A hand holds this while turning a mill's crank for up to an hour.

- It spins on a fixed steel pin, 10 mm in diameter, with 82 mm between the crank's face (the datum) and the pin's 13 mm head.
- A steel cup covers its inner end: 0.6 mm thick, 16.8 mm inside, reaching 7.5 mm from the datum. The last 1.5 mm of the cup's rim is rolled inward by 0.6 mm.
- Steady push 54 N; 150 N in a jam.
- Warm and dry to the touch, in damp kitchens, without blistering the palm.
- Nothing else comes within reach of the hand.
- 5,000 a year.

Wood feels warm and, running on steel, needs no bearing. Beech is dense enough to turn cleanly at thin walls. The grain runs along the axis, and the grip is drilled, turned and parted off a dowel in one chucking.

It ends 81 mm from the datum, which leaves 1 mm of end play. The 10.5 mm bore leaves 0.5 mm on the pin, so the grip turns in the hand's place and the palm doesn't rub.

The outline swells to about 26 mm under the palm and narrows to 18.5 mm where thumb and forefinger close. At that neck the wall is still 4 mm. A 22 mm bead keeps the fingers off the cup.

The root is 16.9 mm in diameter, a light press in the cup. A groove 0.6 mm deep at its end takes the rolled rim. Varnish keeps out damp.

The part in OpenSCAD (millimetres):

```openscad
// Grip.

$fn = 96;
ARC_STEPS = 16;  // segments in each rounded corner of an outline

GRIP_L = 81;
GRIP_D = 26;
GRIP_NECK_D = 18.5;
GRIP_BEAD_D = 22;
GRIP_NECK_AT = 27;
GRIP_BELLY_AT = 58;
FERRULE_D = 18;
FERRULE_L = 7.5;
FERRULE_R = 1.8;
PIN_HEAD_D = 13;
GRIP_BORE = 10.5;
FERRULE_T = 0.6;
FERRULE_TIGHT = 0.09;
// the ferrule's rim is rolled into a groove
CRIMP_L = 1.5;
CRIMP_DEPTH = 0.6;

function xy(corner) = [corner[0], corner[1]];
function unit(v) = v / norm(v);

// The arc of radius r that rounds corner p between its neighbours.
function corner_arc(before, p, after, r) =
    let (
        u = unit(before - p),
        v = unit(after - p),
        half = acos(u * v) / 2,
        centre = p + unit(u + v) * r / sin(half),
        start = p + u * r / tan(half) - centre,
        from = atan2(start[1], start[0]),
        sweep = (180 - 2 * half) * sign(cross(-u, v))
    )
    [for (i = [0 : ARC_STEPS])
        let (a = from + sweep * i / ARC_STEPS)
        centre + r * [cos(a), sin(a)]];

// A face through corners [x, y], or [x, y, radius] where they are rounded.
module outline(corners) {
    n = len(corners);
    polygon([for (i = [0 : n - 1])
        each len(corners[i]) == 3
            ? corner_arc(xy(corners[(i + n - 1) % n]), xy(corners[i]),
                         xy(corners[(i + 1) % n]), corners[i][2])
            : [corners[i]]]);
}

// A round body about z, from corners [r, z] or [r, z, radius].
module revolved(corners) {
    rotate_extrude() outline(corners);
}

// The turned outline from the root to the end.
function grip_corners() =
    let (root = FERRULE_D / 2 - FERRULE_T + FERRULE_TIGHT / 2)
    [
        [root, FERRULE_T, FERRULE_R + 0.2],
        [root, FERRULE_L - CRIMP_L],
        [root - CRIMP_DEPTH, FERRULE_L],
        [root - CRIMP_DEPTH, FERRULE_L + 0.6],
        [GRIP_BEAD_D / 2, FERRULE_L + 0.6, 1.5],
        [GRIP_BEAD_D / 2, FERRULE_L + 4.5, 2],
        [GRIP_NECK_D / 2, FERRULE_L + 8, 10],
        [GRIP_NECK_D / 2, GRIP_NECK_AT, 80],
        [GRIP_D / 2 + 0.7, GRIP_BELLY_AT, 120],
        [GRIP_D / 2 - 1.3, GRIP_L - 4, 9],
        [PIN_HEAD_D / 2 + 0.5, GRIP_L]
    ];

revolved([
    [GRIP_BORE / 2, FERRULE_T],
    each grip_corners(),
    [GRIP_BORE / 2, GRIP_L]
]);
```
